A camera drone flies close to people. Each side of it has two rigid rotor rings, and one soft bumper is to cover both.

- Datum: midway between the ring axes, which stand at x = ±44.55 mm. The drone's outside faces -y.
- Ring wall: 41.2 mm outer radius, 5.2 mm high above a lip of 42.3 mm radius on which the bumper can rest.
- The drone may not grow beyond 180 mm in length or width, so the bumper may reach at most 45.4 mm out from the line of the axes toward the side, and as far past each axis toward nose and tail.
- Cover the outer side and the ends, but leave the middle of nose and tail open for camera and antennas.
- Each ring is held by spokes from its own hub on the drone's frame. Nothing else links the two rims, so the bumper should steady them.
- Bumps: 264 g at up to 1 m/s.
- 10,000 a year, at very low weight and cost.

Soft, light and cheap points to EVA foam. It is die cut from 7 mm sheet in its fitted curve, so it goes on unstretched and the glue is not left to hold a bent strip.

The band follows each ring at 41.2 mm and ends at 44.8 mm, inside the limit, which gives 3.6 mm of foam. It rests on the lip and stands 1.8 mm above the ring wall, so a hand meets foam before the rim. Each end stops 25 degrees short of the inward direction, which leaves nose and tail open.

Between the rings, the band thickens to an 11 mm web that reaches into the notch and ties them together.

It softens a touch but cannot absorb the full bump: 0.13 J over 3.6 mm means 37 N on average, and the rings must take the rest.

CAD program (build123d, mm):

```python
"""Bumper. A figure 3 round two rings that lie at x = -MOTOR_XY and MOTOR_XY; its back looks toward -y."""

import math
from build123d import *

WHEELBASE = 126
MOTOR_XY = WHEELBASE / 2 * math.cos(math.radians(45))
RING_OUT = 41.2
FOAM_H, FOAM_R, FOAM_END, WAIST_R, NOSE_R, FOAM_TIP_R = 7, 44.8, 25, 6, 5, 3


def polar(radius, angle):
    return (radius * math.cos(math.radians(angle)), radius * math.sin(math.radians(angle)))


waist = Vector(0, -math.sqrt((FOAM_R + WAIST_R) ** 2 - MOTOR_XY ** 2))
nose = Vector(0, -math.sqrt((RING_OUT + NOSE_R) ** 2 - MOTOR_XY ** 2))
centre = Vector(MOTOR_XY, 0)
back, inside = centre + (waist - centre).normalized() * FOAM_R, centre + (nose - centre).normalized() * RING_OUT
tip, tip_in = (centre + Vector(polar(r, 90 - FOAM_END)) for r in (FOAM_R, RING_OUT))
with BuildPart() as bumper:
    with BuildSketch() as band:
        with BuildLine():
            RadiusArc(waist + Vector(0, WAIST_R), back, WAIST_R)
            ThreePointArc(back, centre + Vector(FOAM_R, 0), tip)
            Line(tip, tip_in)
            ThreePointArc(tip_in, centre + Vector(RING_OUT, 0), inside)
            RadiusArc(inside, nose + Vector(0, NOSE_R), -NOSE_R)
            mirror(about=Plane.YZ)
        make_face()
        fillet(band.vertices().group_by(Axis.Y)[-1], FOAM_TIP_R)
    extrude(amount=FOAM_H)

result = bumper.part
```
